- Closes the back of an outdoor kiosk's head and folds down for repairs.
- Datum: middle of the rear opening; x across, z up. The head's rim is 470 x 444 outside.
- Screws, M4: x ±224.5 at z ±60 and ±180; x -160, 0 and 160 at z 211.5.
- Three hinges, at x -160, 0 and 160: two M4 screws each, 24 apart, at z -197, driven from outside.
- Fan units inside: an intake centred at x -110, z 120 and an exhaust at x 110, z -110. Each is 136 wide with its flange and hangs on two M4 threads 122 apart.
- Antenna: M12 stem at x 0, z 150.
- Two cords hold it level when open, 15 N on each. They screw to two lugs, parts of their own, whose 20 x 20 feet are welded to the cover's inside at x ±195, z 176.
- Air must pass at both fans; rain and fingers must not.
- 300 a year.

The cover needs holes, an outline and air openings that shed rain. A turret punch makes all three in one clamping, with a standard louvre tool, so 300 a year need no die of their own. The sheet is 1.5 mm DC01, powder-coated.

It is a flat plate, 466 x 440 mm, 2 mm inside the rim all round. It weighs 466 x 440 x 1.5 x 7.85e-6 = 2.4 kg bare.

Each fan has six louvres, 90 mm long, pressed outward by 7 mm and open downward. Rain running down the plate passes over them.

The eleven screw holes are 4.5 mm. The hinge screws go into pressed-in nuts in six 5.4 mm holes, and the fan units hang on pressed-in studs, so neither needs a loose nut outside. The antenna's hole is 12.5 mm.

The model, in CadQuery:

```python
"""Head cover. Folds down on three hinges and hangs level on two lanyards, with its fan trays up. About the middle of its outside"""

from math import radians, tan
import cadquery as cq

T = 1.5  # shells, doors and light brackets
CLEAR = {3: 3.4, 4: 4.5, 5: 5.5, 8: 9, 10: 12}  # clearance holes by thread
CLINCH_HOLE = {3: 4.2, 4: 5.4, 5: 6.4}  # seats of self-clinching nuts, and of M3 standoffs
STUD_HOLE = 4  # seat of a self-clinching M4 stud
FAN_TRAY = 104
FAN_TRAY_D = 24
TRAY_STUDS = [(-61, 0), (61, 0)]
TRAY_FALL = 20
TRAY_DROP = (FAN_TRAY_D - T) * tan(radians(TRAY_FALL))  # the tray's floor falls to the sill of the lowest louvre
LOUVRE_L, LOUVRE_W, LOUVRE_H, LOUVRE_PITCH, LOUVRE_ROWS = 90, 12, 7, 18, 6
HEAD_W = 470
HEAD_H = 466
HEAD_LIP = 18
HEAD_SILL = 40
COVER_INSET = 2
COVER_SCREW_IN = 10.5
COVER_SEAT_H = HEAD_H - HEAD_SILL + HEAD_LIP
COVER_Z = HEAD_H - COVER_SEAT_H / 2
COVER_ROW_X = (-160, 0, 160)  # three screws above, three hinges below
LEFT_SCREWS, RIGHT_SCREWS = ([(side * (HEAD_W / 2 - COVER_SCREW_IN), z) for z in (-180, -60, 60, 180)] for side in (-1, 1))
TOP_SCREWS = [(x, COVER_SEAT_H / 2 - COVER_SCREW_IN) for x in COVER_ROW_X]
COVER_SCREWS = LEFT_SCREWS + RIGHT_SCREWS + TOP_SCREWS
COVER_VENTS = [(-110, 120), (110, -110)]  # intake, exhaust
FLAP_SCREW_X = 12
FLAP_SCREW_Z = 47
FLAP_SCREWS = [(x + side * FLAP_SCREW_X, FLAP_SCREW_Z - COVER_Z) for x in COVER_ROW_X for side in (-1, 1)]
ANTENNA_Z, ANTENNA_HOLE = 150, 12.5


def louvre_places(fields):
    lowest = LOUVRE_W / 2 - FAN_TRAY / 2 - TRAY_DROP
    return [(x, z + lowest + k * LOUVRE_PITCH) for x, z in fields for k in range(LOUVRE_ROWS)]


def louvres(skin, places):
    """Louvres that open downward, pressed out backward from a skin whose outside is at y = 0."""
    ends = (
        cq.Workplane("XY")
        .polyline([
            (-LOUVRE_L / 2, 0),
            (LOUVRE_L / 2, 0),
            (LOUVRE_L / 2 - LOUVRE_H, LOUVRE_H),
            (LOUVRE_H - LOUVRE_L / 2, LOUVRE_H),
        ])
        .close()
        .extrude(LOUVRE_W, both=True)
    )
    hood = (
        cq.Workplane("YZ")
        .polyline([(0, -LOUVRE_W / 2), (LOUVRE_H, -LOUVRE_W / 2), (0, LOUVRE_W / 2)])
        .close()
        .extrude(LOUVRE_L / 2, both=True)
        .intersect(ends)
    )
    for x, z in places:
        skin = skin.union(hood.translate((x, 0, z))).cut(hood.translate((x, -T, z)))
    return skin


def tray_studs(vents):
    return [(x + dx, z + dz) for x, z in vents for dx, dz in TRAY_STUDS]


COVER_SIZE = (HEAD_W - 2 * COVER_INSET, COVER_SEAT_H - 2 * COVER_INSET)

cover = (
    cq.Workplane("XZ")
    .rect(*COVER_SIZE)
    .extrude(T)
    .pushPoints(COVER_SCREWS)
    .circle(CLEAR[4] / 2)
    .cutBlind(T)
    .pushPoints(FLAP_SCREWS)
    .circle(CLINCH_HOLE[4] / 2)
    .cutBlind(T)
    .pushPoints([(0, ANTENNA_Z)])
    .circle(ANTENNA_HOLE / 2)
    .cutBlind(T)
    .pushPoints(tray_studs(COVER_VENTS))
    .circle(STUD_HOLE / 2)
    .cutBlind(T)
)

result = louvres(cover, louvre_places(COVER_VENTS))
```
